Fifteen cables and hoses rise through the hollow, turning first axis of a robot. This part holds the bundle still just below it, inside the robot's base.

1. The bundle passes through a bought split grommet, which needs a round hole of 108 mm, centred on the axis, in a 4 mm edge. Its lips are 122 mm across and stand 6 mm proud of each face.
2. Two M8 screws hold the part, 198 mm either side of the axis, under a ring in the base. Distance sleeves 26 mm long and 16 across set it below the ring.
3. The reducer above reaches 22 mm below the ring. Its middle, which turns and has a bore of 116 mm for the cables, ends 20 mm below the ring.
4. Beyond 200 mm from the axis, ribs leave 25 mm either side of the line through the screws.
5. The cables pull along the axis with up to 100 N as they twist.
6. Dusty and warm. 300 a year.

This is a flat strap with an eye in the middle, so one laser cut from S235 sheet makes it, without bends. The grommet's groove sets the thickness at 4 mm.

Round the 108 mm hole the plate is a disc of 140 mm, which leaves 16 mm of metal on each side. That is the weakest section: 50 N × 198 mm = 9.9 N m over 85 mm³ gives 116 MPa, half of the steel's yield.

The two arms are 40 mm wide, which keeps 5 mm from the ribs' limit on each side. They run 14 mm past the screws, to 424 mm overall. The screw holes are 9 mm. With 26 mm sleeves the plate would lie 4 mm under the reducer, but the grommet wouldn't clear it: its upper lip would end 26 − 6 = 20 mm below the ring, level with the reducer's turning middle, and overlap that by 3 mm all round. A pull of 100 N bends the plate up by as much as 3 mm, so the lip would rub and wear. The base's designer is therefore asked for sleeves 35 mm long and screws M8 × 55, which go 55 − 4 − 35 = 16 mm into the ring; the plate isn't to be fitted on the short sleeves. On the long ones it lies 35 − 22 = 13 mm under the reducer, with 35 − 6 − 20 = 9 mm over the lip, and 6 mm under the full pull. The plate stays flat, which a bend to lower its middle would spoil. Black paint is enough inside the base.

The part in CadQuery (millimetres):

```python
"""Cable bridge. z = 0 on its upper face."""

import cadquery as cq

CLEAR = {5: 5.5, 6: 6.6, 8: 9, 10: 11, 12: 13.5, 16: 17.5, 20: 22}

BRIDGE_SCREW_Y = 198                    # cable bridge under the reducer's seat
BRIDGE_R, BRIDGE_HALF, BRIDGE_W, BRIDGE_T = 70, 212, 40, 4       # holds the cables under axis 1: middle, half length, width
BRIDGE_HOLE = 108
BRIDGE_PLACES = [(0, y) for y in (-BRIDGE_SCREW_Y, BRIDGE_SCREW_Y)]

result = (
    cq.Workplane("XY")
    .circle(BRIDGE_R)
    .extrude(-BRIDGE_T)
    .union(cq.Workplane("XY").rect(BRIDGE_W, 2 * BRIDGE_HALF).extrude(-BRIDGE_T))
    .faces(">Z")
    .workplane(origin=(0, 0, 0))
    .hole(BRIDGE_HOLE)
    .pushPoints(BRIDGE_PLACES)
    .hole(CLEAR[8])
)
```
